When lightning strikes, 10 kA (8/20 µs) has to get from a connector's tail to the top of a gas discharge tube. Design the conductor between them.

Take the tail's free end, on its axis, as datum: y runs along the tail towards the connector, z is up. The tail is round, 1.6 mm across, phosphor bronze, and 6.6 mm of it is free. The tube's top is a flat tinned disc, 8 mm across, centred at x = -6, y = 0.2, and lies at z = 2. Its height varies by up to 0.3 mm from tube to tube. Earthed metal lies below at z = -4 and above at z = 7; keep 1 mm or more from it. The side of the tail at positive x is taken by another joint.

The joint to the tube is made first, by reflow; the one to the tail later, by iron from above. Indoors. 3,000 a year.

One bend is enough: a foot that lies on the tube and a leg that hangs beside the tail. Because the leg stands next to the tail and not on it, a tube that is 0.3 mm taller or shorter only slides the leg up or down along the solder seam. The leg is 3.5 mm long, so it runs 1 mm past the tail's axis, and still ends 3 mm above the earthed metal.

It is copper strip, 4 × 0.5 mm, cut by laser, bent to a 0.5 mm inside radius and tinned for both joints. Its 2.0 mm² equals the tail's section, so it is no bottleneck; a 10 kA surge warms it by less than 2 K. The 6 mm foot reaches past the centre of the tube's disc.

The model, in CadQuery:

```python
"""Strap, drawn upside down: the origin lies on the heel, the foot points to +x and the leg to +z.

In place it is turned by 180 degrees about y, and its origin lies at x = -0.9, y = 1.6, z = 2.5 from the tail's free end.
"""

import cadquery as cq

BODY_DEPTH = 5
PLATE_T = 1
PLATE_Z = PLATE_T - BODY_DEPTH
TUBE_L = 6
LEG_PAST = 1
STRAP_W = 4
STRAP_T = 0.5
STRAP_R = 0.5
STRAP_FOOT = 6
STRAP_LEG = PLATE_Z + TUBE_L + STRAP_T + LEG_PAST
foot = STRAP_FOOT
leg = STRAP_LEG
width = STRAP_W
thickness = STRAP_T
radius = STRAP_R

outer = radius + thickness
angle = (
    cq.Workplane("XZ")
    .moveTo(foot, 0)
    .lineTo(outer, 0)
    .tangentArcPoint((0, outer), relative=False)
    .lineTo(0, leg)
    .lineTo(thickness, leg)
    .lineTo(thickness, outer)
    .tangentArcPoint((outer, thickness), relative=False)
    .lineTo(foot, thickness)
    .close()
    .extrude(width / 2, both=True)
)

result = angle
```
